- Closes one end of a transparent case and steadies the plate that carries a gearmotor.
- Datum: the case's centre plane, y 0, and the floor's top face, z 0.
- Long walls, 3 thick, inner faces at y ±47: notches 10.4 high at z 9 and 29. M2.5 x 10 screws come in through them at z 19.
- Floor, 3 thick: notches 10.4 wide at y ±10, screw from below at y 0.
- Nuts for these three screws are held in this wall: 5 across flats, 2 high.
- Motor plate, up to 3.3 thick, mid-plane y 17.5: tabs 10 high and 3 long at z 9 and 29. Its M2.5 screw goes in from outside at z 19.
- The lid sits at z 38. Hinge tape sticks to the outer face from there down to z 30.5, over y ±41.
- Motor torque at stall: 0.25 N m.
- Must come apart for repair; 1,000 yearly.

Three neighbours are screwed to this wall's edges and one to its face, all at right angles, so a flat laser-cut panel of 3 mm clear acrylic does the job.

The body is 94 x 38 and fits between the long walls. The bottom and both ends each have two tabs, 10 wide, and a T-slot between them. The slot is 2.7 wide and 8.5 deep, with a pocket of 5.2 x 2.2 that keeps the nut from turning while the screw is driven.

The motor plate gets two closed slots, 3.4 x 10.4, and a 2.7 hole midway between them. The tabs, 20 apart, stop the plate from twisting, and the screw only has to pull it up.

The upper slot runs 3.7 mm into the hinge tape's strip. The plate's tab fills it and ends flush, so the tape still has a nearly whole face to stick to.

The part in CadQuery (millimetres):

```python
"""Motor end wall, flat, with its outer face on z = 0. x is the brief's y; y = 0 is the middle of the body, the brief's z 19."""

import cadquery as cq

T = 3  # acrylic sheet
WIDTH = 100
TUB = 41  # height of the seam between tub and lid halves, from the floor's underside
WALL = TUB - T
INSIDE = WIDTH - 2 * T
NUT = {2.5: (5, 2)}  # across flats, height
SCREW = 2.5
SCREW_HOLE = 2.7
PLAY = 0.2  # on each side of a tab, and in all for a nut in its pocket
TAB, TAB_PITCH = 10, 20
LEAD_IN = 0.5  # chamfer on the corners of every tab
SLOT_L, SLOT_W = TAB + 2 * PLAY, T + 2 * PLAY  # takes a tab of the thickest cast sheet, 3.3
SLOT_DEPTH, NUT_DEPTH = 8.5, 3.5  # from the mating edge to the slot's end, and to the nut
PLATE_Y = 17.5  # its middle plane


def edge(side, across, up):
    """The middle of one side of a rectangle that is centred on the origin."""
    x, y, turn = {"top": (0, up / 2, 0), "left": (-across / 2, 0, 90), "bottom": (0, -up / 2, 180), "right": (across / 2, 0, -90)}[side]
    return cq.Location((x, y, 0), (0, 0, turn))


def tab(width=TAB):
    x = width / 2
    return (
        cq.Workplane("XY")
        .polyline([(-x, 0), (x, 0), (x, T - LEAD_IN), (x - LEAD_IN, T), (-x + LEAD_IN, T), (-x, T - LEAD_IN)])
        .close()
        .extrude(T)
    )


def tabs(width=TAB, pitch=TAB_PITCH):
    return tab(width).translate((-pitch / 2, 0, 0)).union(tab(width).translate((pitch / 2, 0, 0)))


def t_slot():
    flats, height = NUT[SCREW]
    return (
        cq.Workplane("XY")
        .moveTo(0, -SLOT_DEPTH / 2)
        .rect(SCREW_HOLE, SLOT_DEPTH)
        .extrude(T)
        .moveTo(0, -NUT_DEPTH - (height + PLAY) / 2)
        .rect(flats + PLAY, height + PLAY)
        .extrude(T)
    )


wall = cq.Workplane("XY").box(INSIDE, WALL, T, centered=(True, True, False))
for side in ("left", "bottom", "right"):
    place = edge(side, INSIDE, WALL)
    wall = wall.union(cq.Workplane(obj=tabs().val().moved(place)))
    wall = wall.cut(cq.Workplane(obj=t_slot().val().moved(place)))

plate_holes = (
    cq.Workplane("XY", origin=(PLATE_Y, 0, 0))
    .circle(SCREW_HOLE / 2)
    .extrude(T)
    .rarray(1, TAB_PITCH, 1, 2)
    .rect(SLOT_W, SLOT_L)
    .extrude(T)
)

result = wall.cut(plate_holes)
```
